- An M20 threaded rod slides through this block as an arm rises and falls. Nuts on the rod hit the block and end the travel.
- The block rocks about 8 degrees, together with a 36 mm cross pin.
- The pin turns in a fork with 42 mm between its cheeks, which are 12 mm thick. The rod passes through the middle of the pin, at right angles to it, and so locks it to the block.
- One end of the block meets M20 nuts, 35 mm across corners; the other a buffer ring of 37 mm.
- Load: up to 35 kN along the rod, either way.
- 40 a year, indoors.

At 35 kN a stop should push straight into its pin, so the block is a plain solid with the pin through its middle. It is 40 mm wide, which leaves 1 mm to each cheek and still puts the whole nut or buffer on its end face.

The pin bears on 36 × 40 mm less the rod's hole, about 1,110 mm², so the pressure is 32 MPa. That is mild, as the rod keeps the pin from turning in the block. The rocking takes place in the cheeks, where the pin bears on 2 × 12 × 36 mm with 40.5 MPa, still mild for a joint that only rocks. The block is 50 × 56 mm the other two ways, leaving 7 mm of steel beside the pin and 10 mm above and below it.

The rod's hole is 20.5 mm so that the thread slides freely, while the pin's hole is reamed. S355 flat bar needs only sawing and two holes, and zinc plating keeps rust off the sliding faces.

The model, in CadQuery:

```python
"""Guide block. The limit rod slides through it, and the nuts, or the buffer before them, end the lift on its faces with up to 35 kN."""

import cadquery as cq

GUIDE_H = 56
GUIDE_W = 40
GUIDE_PIN = 36
ROD_D = 20

guide = (
    cq.Workplane("XY")
    .box(50, GUIDE_W, GUIDE_H)
    .faces(">Z")
    .workplane(origin=(0, 0, 0))
    .hole(ROD_D + 0.5)
    .faces(">Y")
    .workplane(origin=(0, 0, 0))
    .hole(GUIDE_PIN)
)

result = guide
```
